A drone's crew pulls this battery out by hand at the roadside. Design its case, without the lid. Datum: the holder's underside, on its centreline and 96 ahead of its mouth, y forward, mm.
- Contents: cell block 65.4 wide, 43.7 high, 144 long, 840 g; a board 50×36×6 on top.
- Lid on the front at y 60, 5 thick, with four 2.2 mm tapping screws reaching 6.5 in.
- Holder: runners at z 8, roof at 62.5, walls at ±38.6. Rails stand in to ±34.5; the lower ones slope from z 21 inside to 16.5 at the wall, the upper ones start at 48.4.
- The case ends at y −87, where a latch hook, 20 wide, rises 2 above the runners, its face leaning 6°.
- An ejector pushes astern with 32 N at x 30, y −18.5, z 4.2, in a channel 5 wide with its floor at z 1.8.
- Released, 15 mm stands out to grip. It must not enter backwards.
- 5 g; 150 a year.

The cells nearly fill the holder, so the walls must be thin: 1.2 mm at the sides, 1.5 mm at the end. That leaves a room of 66 × 51.6 mm for the cells with the board over them. I print it in PA12, open end up.

Tongues on both sides run between the holder's rails with 0.3 mm at the wall and under the upper rail. They taper toward the front, so the battery finds its way in. They are hollow from outside, and the square rear wall of each hollow, 3 mm from the end, gives finger and thumb something to pull on once the battery stands out.

A key 4 mm wide runs under the case from the rear to y −18.5. Its front takes the ejector's push, and being on one side only it refuses the wrong end. A notch with the same 6° lean takes the latch. Two lid screws enter bosses beside the cells, where the round rows leave a gap, and two sit above them.

The part in CadQuery (millimetres):

```python
"""Battery case."""

from math import radians, tan
import cadquery as cq

PRINT_GAP = 0.3
PILOT_D = 1.7
PILOT_L, PILOT_BOSS_L = 8.5, 10
POD_BOSS_D = 5.5
BAY_HALF = 40.4
BAY_H = 62.5
BAY_WALL = 1.8
BAY_END = 66
RAIL_HALF = 34.5
RAIL_LOW = 16.5
RAIL_HOOK = 21
RAIL_HIGH = 48.4
RUNNER_H = 8
LATCH_W = 20
LATCH_SLIT = 0.8
LATCH_CATCH = 2
LATCH_HOOK = 6
CASE_L = 152
CASE_WALL = 1.2
CASE_END = 1.5
LID_T = 5
OVERTRAVEL = 1
CASE_NOSE = [(0, 2, 1, 3, 6.5, 3), (LID_T, 0, 0, 1.5, 5, 2.2), (20, 0, 0, 0, 0, 0)]
GRIP_END = 3
GRIP_RIM = 1.6
CELL_D = 21.6
CELL_PITCH = 21.7
CELL_WRAP = 0.2
EJECTOR_X = 30
EJECTOR_HEAD = 4
EJECTOR_LIP = 4
EJECTOR_STROKE = 24
SPRING_FITTED = 45
KEY_W, KEY_PLAY = 4, 0.5
CASE_FRONT = BAY_END - OVERTRAVEL
CASE_BACK = CASE_FRONT - CASE_L
CELLS_Z = RUNNER_H + CASE_WALL
CELLS_H = CELL_PITCH + CELL_D + 2 * CELL_WRAP
WEDGE_Z = CELLS_Z + CELLS_H / 2
CASE_SCREWS = [(s * x, z) for x, z in ((32.3, WEDGE_Z), (28.5, 56.8)) for s in (-1, 1)]  # beside the cells and over them
SPRING_SEAT = BAY_END - 5.5
SPRING_END = SPRING_SEAT - SPRING_FITTED
EJECTOR_STOP = SPRING_END - EJECTOR_HEAD - EJECTOR_STROKE
KEY_FRONT = EJECTOR_STOP - EJECTOR_LIP - 2 * OVERTRAVEL


def front_plane(y):
    """Sketches here have the piece's x and z; they extrude toward -y."""
    return cq.Workplane("XZ", origin=(0, y, 0))


def battery_outline(inset=0, drop=0, tongue_inset=0, tongue_lift=0, tongue_drop=0):
    """The battery's section: a body with a tongue on each side, which hooks behind the lower rail. It narrows at the nose."""
    body, tongue, tongue_top = RAIL_HALF - PRINT_GAP - inset, BAY_HALF - BAY_WALL - PRINT_GAP - tongue_inset, RAIL_HIGH - PRINT_GAP - tongue_drop
    hook = RAIL_HOOK + 2 * PRINT_GAP + tongue_lift
    slope = (RAIL_HOOK - RAIL_LOW) / (BAY_HALF - BAY_WALL - RAIL_HALF)
    right = [(body, RUNNER_H + inset), (body, hook), (tongue, hook - slope * (tongue - body)), (tongue, tongue_top), (body, tongue_top), (body, BAY_H - 0.5 - drop)]
    return right + [(-x, z) for x, z in right[::-1]]


def latch_face(height):
    """A point of the face on which the battery bears. It leans, so that the ejector's push runs through the root of the latch's springy arm and can't bend it open."""
    return CASE_BACK + (height - RUNNER_H) * tan(radians(LATCH_HOOK)), height


def battery_nose(rows):
    sections = [
        cq.Wire.makePolygon([cq.Vector(x, CASE_FRONT - back, z) for x, z in battery_outline(*losses)], close=True)
        for back, *losses in rows
    ]
    return cq.Workplane(obj=cq.Solid.makeLoft(sections, True))


body, taper, mouth = RAIL_HALF - PRINT_GAP, CASE_NOSE[-1][0], CASE_FRONT - LID_T
case = front_plane(CASE_FRONT - taper).polyline(battery_outline()).close().extrude(CASE_L - taper)
case = case.union(battery_nose(CASE_NOSE[1:]))

cells_top = BAY_H - 0.5 - CASE_WALL
cells = (
    front_plane(mouth)
    .center(0, (CELLS_Z + cells_top) / 2)
    .rect(2 * (body - CASE_WALL), cells_top - CELLS_Z)
    .extrude(CASE_L - LID_T - CASE_END)
    .edges("|Y")
    .fillet(2)
)
case = case.cut(cells)

# The tongues are hollow from outside; finger and thumb pull on the square rear wall of the hollows
grip_l, grip_h = CASE_L - taper - GRIP_END, RAIL_HIGH - RAIL_HOOK - 2 * GRIP_RIM - PRINT_GAP
for s in (-1, 1):
    grip = (
        cq.Workplane("YZ", origin=(s * body, 0, 0))
        .center(CASE_BACK + GRIP_END + grip_l / 2, RAIL_HOOK + GRIP_RIM + grip_h / 2)
        .rect(grip_l, grip_h)
        .extrude(s * (BAY_HALF - body))
        .edges("|X")
        .fillet(3)
    )
    case = case.cut(grip)

# Key: it refuses the wrong end at the mouth, and the ejector pushes on its front
key_h = RUNNER_H - BAY_WALL - KEY_PLAY
key = (
    cq.Workplane("XY")
    .box(KEY_W, KEY_FRONT - CASE_BACK, key_h, centered=(True, False, False))
    .translate((EJECTOR_X, CASE_BACK, RUNNER_H - key_h))
    .edges("|Z and >Y")
    .chamfer(KEY_PLAY)
)
case = case.union(key)

# Catch for the latch, and bosses for the lid
catch_top = RUNNER_H + LATCH_CATCH + KEY_PLAY
catch = (
    cq.Workplane("YZ")
    .polyline([latch_face(RUNNER_H), latch_face(catch_top), (CASE_BACK, catch_top)])
    .close()
    .extrude(LATCH_W / 2 + LATCH_SLIT, both=True)
)
case = case.cut(catch)

screw_x, screw_z = CASE_SCREWS[-1]
web = body - CASE_WALL / 2 - screw_x
webs = (
    front_plane(mouth)
    .pushPoints([(s * (screw_x + web / 2), screw_z) for s in (-1, 1)])
    .rect(web, POD_BOSS_D)
    .extrude(PILOT_BOSS_L)
)
bosses = front_plane(mouth).pushPoints(CASE_SCREWS).circle(POD_BOSS_D / 2).extrude(PILOT_BOSS_L)
pilots = front_plane(mouth).pushPoints(CASE_SCREWS).circle(PILOT_D / 2).extrude(PILOT_L)
case = case.union(webs).union(bosses).cut(pilots)

result = case
```
